A toy dog's leash carries air and plugs into its chest. The fixed half of that coupling is needed. Zero is the outer face of the chest cloth; plus is outward.

- Plug: 6 mm spigot, whose collar stops at +1 and whose tip reaches -7.5. A 4 x 1.5 mm O-ring sits at -4.5 in a groove 4.1 mm across.
- Cloth from 0 to -1, and a 22 mm square of webbing from -1 to -2, both with a 9.2 mm hole.
- A foam body starts at -3.5, with a 9.2 mm hole.
- Hose: soft PVC, 3 x 5 mm, leading straight back.
- The plug should click in, seal at 10 kPa and come out at about 15 N.
- Depth: no further than -20.

100,000 are needed each year.

The bore has to seal, hold and release, thousands of times, so it must be smooth and true: an ABS injection moulding.

The bore is 6.3 mm and squeezes the O-ring by 27%. Round the ring's resting place it widens to 6.4 mm, where 23% remains. The ring settles there with a light click and has to be squeezed again on its way out. The seat is only 0.05 mm deep, so the part can be stripped off a plain core pin. The 15 N is an estimate to be tested. A flared mouth guides the spigot in.

The 9 mm body passes webbing and cloth. Behind the webbing a flange 20 mm across and 1.5 mm thick spreads the pull, and six 1.6 mm holes let it be sewn on. Its back lies flush against the foam at -3.5.

A barb at the rear, ending at -15.5, takes the hose. Its 3.7 mm crest stretches the 3 mm bore, and the hose is cemented on.

The part in build123d (millimetres):

```python
"""Chest socket."""

import math
from build123d import *

CLOTH = 1  # knitted backing with its pile pressed flat
BARB_NOSE, BARB_CREST, BARB_SHANK, BARB_BORE, BARB_LONG = 2.7, 3.7, 3.2, 1.4, 6
PIN_DRAFT = 0.5
SPIGOT_D = 6
SPIGOT_LONG = 8.5
SPIGOT_PLAY = 0.3
ORING_Z = -4.5
DETENT = 0.05  # the O-ring settles in a seat this deep, which is as much as ABS strips off its pin
SOCKET_D, SOCKET_NOSE, SOCKET_FLANGE_D, SOCKET_FLANGE_T, SOCKET_END = 9, 1, 20, 1.5, -9.5
ANCHOR_T = 1
SEW_HOLE = 1.6


def turned(*points):
    """Revolves the outline (radius, height) about Z."""
    with BuildPart() as body:
        with BuildSketch(Plane.XZ):
            Polygon(*points, align=None)
        revolve(axis=Axis.Z)
    return body.part


def barb():
    """A hose tail along Z: its nose enters the bore freely, and its crest ends in a square shoulder. The hose is cemented on its shank."""
    nose, crest, shank = BARB_NOSE / 2, BARB_CREST / 2, BARB_SHANK / 2
    return turned((0, 0), (shank, 0), (shank, BARB_LONG / 2), (crest, BARB_LONG / 2), (crest, BARB_LONG / 2 + 0.3), (shank, BARB_LONG - 0.6), (nose, BARB_LONG), (0, BARB_LONG))


def bore(mouth, diameter, depth):
    """It narrows from its mouth, against the plane's Z, so that its pin draws."""
    return Solid.make_cone(diameter / 2 - depth * math.tan(math.radians(PIN_DRAFT)), diameter / 2, depth, mouth.offset(-depth))


seat, outer, under = (SPIGOT_D + SPIGOT_PLAY) / 2, SOCKET_D / 2, -CLOTH - ANCHOR_T
floor, flange = SOCKET_NOSE - SPIGOT_LONG - 0.5, SOCKET_FLANGE_D / 2
with BuildPart() as socket:
    add(turned((0, floor), (seat - 0.05, floor), (seat - 0.02, ORING_Z - 1.7), (seat + DETENT, ORING_Z - 1.1), (seat + DETENT, ORING_Z + 0.7), (seat - 0.01, ORING_Z + 1.3),
               (seat + 0.02, SOCKET_NOSE - 1.2), (seat + 0.5, SOCKET_NOSE), (outer - 0.05, SOCKET_NOSE), (outer, under),
               (flange, under), (flange, under - SOCKET_FLANGE_T), (outer, under - SOCKET_FLANGE_T), (outer - 0.15, SOCKET_END), (0, SOCKET_END)))
    with Locations(Pos(0, 0, SOCKET_END) * Rot(180, 0, 0)):
        add(barb())
    add(bore(Plane((0, 0, SOCKET_END - BARB_LONG), z_dir=(0, 0, -1)), BARB_BORE, BARB_LONG + 3), mode=Mode.SUBTRACT)
    with PolarLocations(flange - 2.5, 6, start_angle=30):  # for the stitches
        Hole(SEW_HOLE / 2)

result = socket.part
```
